Holder for a motor's stator, 200 a year. Datum: the base plate's top face, z up.
- Base: 86 mm bore; M4 screws from below on a 97 mm circle at 45 degrees; dowel at (-49, 0).
- Housing: 110 mm bore round it, 99 mm high; vent at -y, z = 36.
- Core: 70 mm across, z = 2 to 22, potted in. Winding: 68 mm across below it, 57 mm above to z = 27; its key, 21.9 mm wide, leaves toward +x at z = -3 to 2.
- Sensor board at z = -5: M2 screws at 39 mm radius, ±48 degrees.
- Encoder ring, 75.4 mm across, turns above z = 29.5. Its head, 35 mm wide, enters from +x to x = 39, above z = 21.7.

The stator rises over magnets already hanging to z = -3, 48.8 mm across in its 50 mm bore; they must not pull it aside. Heat 79 W; torque 1.37 N m.

Magnets grab a steel core as it passes, so the carrier has to be guided first. Its whole outside, 109.9 mm, is the pilot, and a skirt raises it to 39 mm. It is then 7 mm inside the housing past the lead-in before the magnets reach the stator, with 0.05 mm of side play against a 0.6 mm gap.

Bare 6061 takes the heat outward: 79 W through the solid ring round the core drops less than 2 K. The core sits in a 70.2 mm bore against a 6 mm lip.

All seats are turned in one chucking, including the 85.94 mm spigot. Milling then adds a 22 mm wire way, whose sides fit the winding's key and so set its angle, a 40 mm pocket for the encoder head and an 8 mm notch behind the vent. The skirt's inside is 100 mm, clear of the turning ring.

The part in CadQuery (millimetres):

```python
"""Stator carrier."""

import math
import cadquery as cq


def polar(radius, angle):
    return radius * math.cos(math.radians(angle)), radius * math.sin(math.radians(angle))


def bolt_circle(diameter, count, start=0):
    return [polar(diameter / 2, start + 360 * k / count) for k in range(count)]


PITCH = {2: 0.4, 3: 0.5, 4: 0.7, 5: 0.8, 6: 0.8}
RUN_OUT = 2  # pitches drilled past a blind thread
DOWEL_SLIP_D, DOWEL_ROOM = 3.2, 4.5  # the drilled hole: a dowel only clocks what a pilot centres
EDGE = 0.5  # edge break and lead-in
LEAD_IN = 1  # where the carrier enters the housing
PILOT_PLAY, BORE_PLAY = 0.06, 0.1  # off the diameter of a spigot, and of what slides into the housing
BASE_BORE = 86
WIRE_WAY_W = 22
BORE = 110
BOND = 0.1
CARRIER_H, CARRIER_DECK, CARRIER_SKIRT_BORE, CARRIER_SPIGOT = 39, 28, 100, 5
CARRIER_LIP_D, CARRIER_LIP, WIRE_WAY_TOP = 59, 6, 6
HEAD_POCKET_X, HEAD_POCKET_W, HEAD_POCKET_FLOOR, HEAD_POCKET_R = 38, 40, 20, 4.5  # room for the readhead
EXHAUST_NOTCH_W = 8  # in the skirt, behind the front exhaust
CARRIER_SCREWS = bolt_circle(97, 4, 45)
CARRIER_SCREW_THREAD = 9
CARRIER_DOWEL = polar(49, 180)
CORE_D = 70
CORE_PLAY = 2 * BOND
BOARD_THREAD = 5.5
BOARD_SCREWS = [polar(39, -48), polar(39, 48)]


def tap_drill(size):
    return round(size - PITCH[size], 1)


def drill(points, z, d, depth):
    """Holes that go up from z."""
    return cq.Workplane("XY", origin=(0, 0, z)).pushPoints(points).circle(d / 2).extrude(depth)


def tap(points, z, size, depth):
    return drill(points, z, size, depth).union(drill(points, z, tap_drill(size), depth + RUN_OUT * PITCH[size]))


def broken(corners):
    """Points (radius, z) from corners (diameter, z) or (diameter, z, chamfer)."""
    plain, points = [cq.Vector(c[0] / 2, c[1]) for c in corners], []
    for k, corner in enumerate(corners):
        ends = (plain[k - 1], plain[(k + 1) % len(plain)]) if len(corner) == 3 else ()
        points += [plain[k] + (end - plain[k]).normalized() * corner[2] for end in ends] or [plain[k]]
    return [(p.x, p.y) for p in points]


CARRIER_SECTION = [
    (CORE_D + CORE_PLAY, -CARRIER_SPIGOT, EDGE), (BASE_BORE - PILOT_PLAY, -CARRIER_SPIGOT, EDGE), (BASE_BORE - PILOT_PLAY, 0),
    (BORE - BORE_PLAY, 0, EDGE), (BORE - BORE_PLAY, CARRIER_H, LEAD_IN), (CARRIER_SKIRT_BORE, CARRIER_H, EDGE), (CARRIER_SKIRT_BORE, CARRIER_DECK),
    (CARRIER_LIP_D, CARRIER_DECK), (CARRIER_LIP_D, CARRIER_DECK - CARRIER_LIP), (CORE_D + CORE_PLAY, CARRIER_DECK - CARRIER_LIP)]

wire_way = cq.Workplane("XY", origin=(0, 0, -CARRIER_SPIGOT)).box(
    BORE, WIRE_WAY_W, WIRE_WAY_TOP + CARRIER_SPIGOT, centered=(False, True, False))
head_pocket = (
    cq.Workplane("XY", origin=(HEAD_POCKET_X, 0, HEAD_POCKET_FLOOR))
    .box(BORE / 2 + 2 * HEAD_POCKET_R - HEAD_POCKET_X, HEAD_POCKET_W, CARRIER_H - HEAD_POCKET_FLOOR, centered=(False, True, False))
    .edges("|Z").fillet(HEAD_POCKET_R)
)
exhaust_notch = cq.Workplane("XY", origin=(0, -BORE, CARRIER_DECK)).box(
    EXHAUST_NOTCH_W, BORE, CARRIER_H, centered=(True, False, False))

carrier = (
    cq.Workplane("XZ")
    .polyline(broken(CARRIER_SECTION)).close()
    .revolve(360, (0, 0, 0), (0, 1, 0))
    .cut(wire_way)
    .cut(head_pocket)
    .cut(exhaust_notch)
    .cut(tap(CARRIER_SCREWS, 0, 4, CARRIER_SCREW_THREAD))
    .cut(drill([CARRIER_DOWEL], 0, DOWEL_SLIP_D, DOWEL_ROOM))
    .cut(tap(BOARD_SCREWS, -CARRIER_SPIGOT, 2, BOARD_THREAD))
)

result = carrier
```
